This part joins one lamp of an outdoor floodlight to its wall cover, lets it swivel in the port and tilt 95° up and 75° down, and passes three 1.8 mm leads. From the tilt pivot, the port's face lies 28.5 mm back; its mouth is 21.5 across and 4.5 deep, then threaded 1/2-14 NPSM to 12 deep, with an 18 × 2 O-ring in the mouth and a locknut 8.3 high outside the face. In the plane through the pivot the lamp presents 24 V teeth, 1.0 to 1.27 high between radii 7.5 and 9.5, and an O-ring of 10.75 mean radius; an M4 × 16 screw with a 7.6 head and a 4 × 1 O-ring enters the lamp by 6.5 mm, the load is 22 N at 90 mm from the pivot, and 200,000 are made a year.

The arm is a threaded stem that ends in half a ball, 26 mm across and cut flat in the joint's plane. I die cast it in A380 aluminium, parted in that plane, so the tooth pockets come straight out of the die; a slide cores the stem. The thread and O-ring groove are turned.

One helix serves port and locknut, on both sides of an 18.3 mm groove that squeezes the O-ring by 20%. The screw's seat lies 9.5 mm from the joint's plane, which gives the 6.5 mm of engagement. A step 0.8 deep under its head squeezes the small ring by 20% too.

The leads can't pass through the screw, so they go round it, in a ring-shaped channel 3.7 mm wide and 6.8 deep that opens into the hollow stem. Outside the O-ring's track, a shoulder 13.5 mm behind the pivot slopes by 5° to each side, so that the lamp's travel ends at 95°.

The part in CadQuery (millimetres):

```python
"""Knuckle arm."""

from math import radians, tan
import cadquery as cq

STEM_D = 20.9
STEM_R, STEM_IN, LEAD_IN = STEM_D / 2, 12, 1.3
GROOVE_R, GROOVE_IN, GROOVE_W = 9.15, 3.6, 2.8
STEM_BORE_R = 7.6
PIVOT_OUT, EAR_R, SHOULDER = 28.5, 13, 13.5
TILT_UP = 95
WIREWAY_R, WIREWAY_DEPTH, HUB_R = 7.4, 6.8, 3.7
TEETH = 24
TOOTH_SLOPE = 0.13
TOOTH_R = 9.5
SCREW_SEAT = 9.5
SCREW_RING_SEAT = 8.7
SHANK_R = 10.2
NUT_H = 8.3


def slope(angle):
    return tan(radians(angle))


def turned(*points):
    """The solid of revolution about Z of the outline (r, z)."""
    return cq.Workplane("XZ").polyline(points).close().revolve(360, (0, 0, 0), (0, 1, 0))


def pin(r, start, end, draft=0.0):
    """A round boss or hole along Z, of radius r at its start, that widens by the draft."""
    return turned((0, start), (r, start), (r + abs(end - start) * slope(draft), end), (0, end))


def stem_outline(face, groove=GROOVE_W):
    """A stem in a port whose face lies at z = face, from its end to just past its O-ring's groove."""
    end, flank = face - STEM_IN, face - GROOVE_IN
    return [(STEM_R - LEAD_IN, end), (STEM_R, end + LEAD_IN), (STEM_R, flank), (GROOVE_R, flank), (GROOVE_R, flank + groove), (STEM_R, flank + groove)]


def wireway():
    """The ring-shaped room for the leads in a knuckle half, about Z."""
    ring = turned((HUB_R, 0), (WIREWAY_R, 0), (WIREWAY_R - 0.5, WIREWAY_DEPTH), (HUB_R + 0.5, WIREWAY_DEPTH))
    return ring.faces(">Z").edges().fillet(1)


def passage(r, start, end):
    """The D-shaped way for the leads along Z, beside the knuckle's face."""
    side = (
        cq.Workplane("XZ")
        .polyline([(2.8, start), (2 * r, start), (2 * r, end), (2.8 + abs(end - start) * slope(3), end)])
        .close()
        .extrude(2 * r, both=True)
    )
    return pin(r, start, end, -3).intersect(side)


def teeth(start, end, more):
    """A ring of sharp V teeth on the plane x = 0, toward -x. They widen with the radius and leave no flats, so that they slide into mesh from any angle."""
    sections = []
    for r in (start, end):
        height = r * TOOTH_SLOPE + more
        half = height * slope(180 / TEETH) / TOOTH_SLOPE
        points = [cq.Vector(0, -half, r), cq.Vector(0, half, r), cq.Vector(-height, 0, r)]
        sections.append(cq.Wire.makePolygon(points, close=True))
    tooth = cq.Solid.makeLoft(sections, True)
    return cq.Workplane("XY").newObject(
        [tooth.moved(cq.Location((0, 0, 0), (1, 0, 0), 360 * k / TEETH)) for k in range(TEETH)]
    )


def knuckle_gap():
    """The room for the other half of the knuckle: x < 0, up to the sloped shoulder that ends its travel."""
    top = SHOULDER + 16 * slope(TILT_UP - 90)
    outline = [(0, SHOULDER), (-16, top), (-16, -60), (16, -60), (16, top)]
    wire = cq.Wire.makePolygon([cq.Vector(0, y, z) for y, z in outline], close=True)
    return cq.Workplane(obj=cq.Solid.extrudeLinear(wire, [], cq.Vector(-80, 0, 80 * slope(2))))


ARM_END, ARM_THREAD_END = -PIVOT_OUT - STEM_IN, NUT_H - PIVOT_OUT


def arm_bore():
    return (
        turned((0, ARM_END), (STEM_BORE_R, ARM_END), (6.7, -SHOULDER - 2.8), (0, -SHOULDER - 2.8))
        .union(passage(6.6, -SHOULDER - 2.8, -4.5).rotate((0, 0, 0), (0, 0, 1), 180))
        .cut(wireway().rotate((0, 0, 0), (0, 1, 0), -90))
    )


arm = (
    turned((0, ARM_END), *stem_outline(-PIVOT_OUT), (STEM_R, ARM_THREAD_END), (SHANK_R, ARM_THREAD_END + 0.25), (SHANK_R, 0), (0, 0))
    .union(cq.Workplane("XY").sphere(EAR_R))
    .cut(knuckle_gap().rotate((0, 0, 0), (0, 1, 0), 180))
    .cut(arm_bore())
)
for room in (wireway(), pin(2.2, SCREW_SEAT, 0, 2), pin(3.15, SCREW_RING_SEAT, EAR_R, 6), pin(4.4, SCREW_SEAT, EAR_R, 6)):
    arm = arm.cut(room.rotate((0, 0, 0), (0, 1, 0), -90))
arm = arm.cut(teeth(WIREWAY_R - 0.5, TOOTH_R + 0.3, 0.07))

result = arm
```
